A plastic duct round an underwater propeller is held by a hoop, which four guard rods carry. Design the hoop, taking the duct's shoulder as zero and measuring forward.
- The duct is of PA6 and slides in from behind. Its plain part is 168.6 across and 26 long; the shoulder behind it is 172 across and should run on without a step.
- Two M4 threads in the duct, opposite each other, lie 9 forward of the shoulder.
- Four 6 mm stainless rods lie along the outside, evenly spaced, and each M4 thread is midway between two of them. They are straight from 2 to 24 forward, and are welded there.
- The duct may pass on the full peak thrust, 350 N, and gets bumped against steel.
- Permanent seawater, down to 1500 m.
- 120 hoops a year.

A hoop that is welded to stainless rods and lives in seawater calls for 316. I cut a strip by laser with its holes in it, roll it, butt weld the ends and dress the seam flush inside and out; a turned ring would waste nearly the whole blank.

The bore is 169, which leaves 0.2 all round the duct, so the duct still slides in after welding. Sheet of 1.5 makes the outside 172, flush with the shoulder. The strip is 24 wide and reaches from the shoulder to the start of the rods' bends, so each rod can be welded along its full straight 22.

Two 4.5 holes, opposite each other and 9 from the rear edge, take the duct's screws. With 350 N shared by two screws, each presses on the sheet with 175 / (4 × 1.5) = 29 MPa, which 316 bears easily. The duct can be changed by removing just those two screws, as long as it isn't of PA6. That grows by about 2% in water, which is 3.4 mm across where the hoop leaves 0.4, so a soaked duct would jam and its shoulder would stand proud of the hoop. I therefore ask the duct's designer to make it of PP copolymer, with its sizes unchanged. PP takes up almost no water and stands bumps in the cold too, where PET would hold its size but could crack at the threads. The hoop's bore is drawn for that PP duct. Heat makes PP outgrow the hoop by some 0.2 mm for each 10 degrees, so a duct hot from the sun is cooled before it's changed.

CAD program (CadQuery, mm):

```python
"""Duct band. z runs rearward along the hoop's axis, and the duct's shoulder is at z = 171. AFT is only +y here, across the hoop."""

import cadquery as cq

CLEAR = {3: 3.4, 4: 4.5, 5: 5.5, 6: 6.6, 8: 9.0, 12: 13.5}
BAND, DUCT_BAND_D, DUCT_BAND_Z, DUCT_BAND_WIDTH, DUCT_SCREW_Z = 1.5, 169, 147, 24, 162  # the bore suits a duct of PP; one of PA6 would swell in water and jam
AFT = (0, 1, 0)

band = (
    cq.Workplane("XY", origin=(0, 0, DUCT_BAND_Z))
    .circle(DUCT_BAND_D / 2 + BAND)
    .circle(DUCT_BAND_D / 2)
    .extrude(DUCT_BAND_WIDTH)
)
drill = (
    cq.Workplane(cq.Plane(origin=(0, DUCT_BAND_D, DUCT_SCREW_Z), xDir=(1, 0, 0), normal=AFT))
    .circle(CLEAR[4] / 2)
    .extrude(-2 * DUCT_BAND_D)
)

result = band.cut(drill)
```
